A drone's landing skid is made of two lengths of 7075 tube, 12 x 0.8 mm, and we need the piece that joins them in line. Each aircraft has two skids, so order 120 a year.

Measure from the middle of the joint. The tubes' ends stand 8 mm to either side of it. A leg fitting begins 12 mm to the rear. The skid's axis is 7.5 mm above the ground, and the joint shouldn't touch down.

The worst load is a nose-down landing. Half the aircraft's weight, 90 N, then stands on the tip of the front tube, 239 mm ahead of that tube's rear end. The joint is assembled once and isn't taken apart. Keep it light.

The joint must be about as strong in bending as the tube it replaces. It is turned from 7075-T6 bar, the same alloy as the tubes.

- A pin at each end, 10.3 mm across and 18 mm long, slides into the tube's 10.4 mm bore and leaves a thin film for adhesive.
- The pin's root is the weakest section. With an 8 mm bore its modulus is 68 mm³, against 74 for the tube. The nose-down load bends the rear pin's root the most, 239 + 16 = 255 mm from the tip. It gives 90 x 255 / 68 = 338 MPa there, below the alloy's yield of about 500.
- The 8 mm bore runs right through and saves about 7 g on a solid piece.
- The middle band is 16 mm long and fills the gap, so both tubes butt on its shoulders. At 13.5 mm across it stays 0.75 mm off the ground.

A groove 1.5 mm wide and 0.6 mm deep parts the band into two rings.

CAD program (build123d, mm):

```python
"""Ferrule."""

from build123d import *

GLUE = 0.1  # play in a bonded seat
SKID_D = 12
SKID_WALL = 0.8
FERRULE_D = 13.5
FERRULE_L = 16
FERRULE_PIN = 18
FERRULE_BORE = 8
FERRULE_SEAM = (1.5, 0.6)


def turned(*profile):
    """A piece about z, from its half section as diameter and height."""
    with BuildPart() as piece:
        with BuildSketch(Plane.XZ):
            Polygon(*[(d / 2, z) for d, z in profile], align=None)
        revolve(axis=Axis.Z)
    return piece.part


SKID_PIN_D = SKID_D - 2 * SKID_WALL - GLUE
FERRULE_END = [(SKID_PIN_D - 1, FERRULE_L / 2 + FERRULE_PIN), (SKID_PIN_D, FERRULE_L / 2 + FERRULE_PIN - 0.5), (SKID_PIN_D, FERRULE_L / 2), (FERRULE_D - 0.6, FERRULE_L / 2), (FERRULE_D, FERRULE_L / 2 - 0.3)]

wide, deep = FERRULE_SEAM  # parts the band into two rings
half = [(FERRULE_BORE, FERRULE_END[0][1]), *FERRULE_END, (FERRULE_D, wide / 2), (FERRULE_D - 2 * deep, wide / 2)]

result = turned(*half, *[(d, -z) for d, z in half[::-1]])
```
